When a quadcopter of 0.9 kg lands nose first, the front edge of its floor plate meets the gravel. A laminate edge frays there, so it needs a bumper that pilots can replace.

Datum: x from the centre line, y from the board stack's centre with the nose negative, z from the plate's underside, mm.

- The floor plate is 2.5 thick. Each half of its nose has corners at (6.5, -72.8), (9.7, -76), (15, -76) and (17, -73.5); the sides run straight back at x = ±17 to y -59.
- Two M3 screws from below at (±13, -72.5) pass through the plate into the camera cage. They also hold the cage, so they must not work loose.
- The ground is at z = -4.5.
- Nothing may stand above the plate's top face.
- 1,500 a year.

TPU takes the knock and springs back. The shape is a shallow tray that opens upward, which suits a simple injection mould. The outside has 1° of draft. The seat's walls and the sleeve holes have none, but they are only 2.2 mm deep, and soft TPU strips off the core.

A floor 2.2 mm thick covers the underside of the nose. A rim rises 2.2 mm round the plate's edge, so the 2.5 mm plate stands 0.3 mm proud and the top stays clear. The seat has 0.1 mm of play. In front the rim is about 1 mm thick, but only about 0.5 mm along the slants between (±6.5, -72.8) and (±9.7, -76). Gravel would soon wear through that, so the bumper's corners at (±6.8, -74) and (±10, -77.2) should move 0.8 mm toward the centre line, which makes the slants about 1 mm thick too. At the sides it is about 2.9 mm thick level with the plate's underside and slopes inward above that.

The two screws hold the cage as well, and soft plastic under their heads would creep. Each 4.8 mm hole takes a pressed-in aluminium sleeve, 5 mm outside and 2 mm long. The clamp force runs through metal, and the head nips the TPU by only 0.2 mm.

The price of this is that the screw heads hang below the floor and touch gravel first. They are cheap to replace.

The model, in CadQuery:

```python
"""Chin bumper. z = 0 is the face that lies under the bottom plate."""

import math
import cadquery as cq

DRAFT = 1
POST_X = 13
CHIN_SCREW_Y = -72.5
NOSE = [(6.5, -72.8, 2), (9.7, -76, 2), (15, -76, 2), (17, -73.5, 2)]
GUARD_PLAY = 0.1
M3_SLEEVE_D = 5
SLEEVE_L, SLEEVE_GRIP, TPU_NIP = 2, 0.2, 0.2
LUG_T = SLEEVE_L + TPU_NIP
CHIN_T, CHIN_RIM = LUG_T, 2.2
CHIN_EDGE = [(6.8, -74, 2), (10, -77.2, 2), (15.8, -77.2, 2), (20, -72.3, 2), (20, -64, 2), (17, -58, 1), (13.5, -58, 1), (11.5, -63.5, 2), (4, -62.5, 2)]
CHIN_SHOULDER_X = 17.8


def rounded_corner(before, corner, after):
    """Where a corner's arc begins, its middle and where it ends; a sharp corner is one point."""
    at, radius = cq.Vector(*corner[:2]), sum(corner[2:])
    if not radius:
        return [at]
    back, on = [(cq.Vector(*p[:2]) - at).normalized() for p in (before, after)]
    half = back.getAngle(on) / 2
    reach = radius / math.tan(half)
    return [at + back * reach, at + (back + on).normalized() * (radius / math.sin(half) - radius), at + on * reach]


def outline(corners, z=0):
    """A closed outline through corners (x, y) or (x, y, radius)."""
    bends = [rounded_corner(corners[k - 2], corners[k - 1], corners[k]) for k in range(len(corners))]
    end = bends[-1][-1]
    shape = cq.Workplane("XY", origin=(0, 0, z)).moveTo(end.x, end.y)
    for start, *arc in bends:
        shape = shape.lineTo(start.x, start.y)
        if arc:
            shape = shape.threePointArc(*arc)
    return shape.close()


def flip_x(corners):
    return [(-x, *rest) for x, *rest in reversed(corners)]


def both_halves(right):
    return right + flip_x(right)


def pair(x, y):
    return [(x, y), (-x, y)]


CHIN_SCREWS = pair(POST_X, CHIN_SCREW_Y)

flank = [(CHIN_EDGE[3][0] + 1, -CHIN_T), (CHIN_EDGE[3][0] + 1, -1), (CHIN_SHOULDER_X, CHIN_RIM)]
flanks = cq.Workplane("XZ").polyline(both_halves(flank)).close().extrude(-CHIN_EDGE[1][1] + 1)

seat = NOSE + [(NOSE[-1][0], CHIN_EDGE[5][1] + 1)]
nose_seat = outline(both_halves(seat)).offset2D(GUARD_PLAY).extrude(CHIN_RIM)

screw_holes = (
    cq.Workplane("XY")
    .pushPoints(CHIN_SCREWS)
    .circle((M3_SLEEVE_D - SLEEVE_GRIP) / 2)
    .extrude(CHIN_T + CHIN_RIM, both=True)
)

chin = (
    outline(both_halves(CHIN_EDGE), -CHIN_T)
    .extrude(CHIN_T + CHIN_RIM, taper=DRAFT)
    .intersect(flanks)
    .cut(nose_seat)
    .cut(screw_holes)
)

result = chin
```
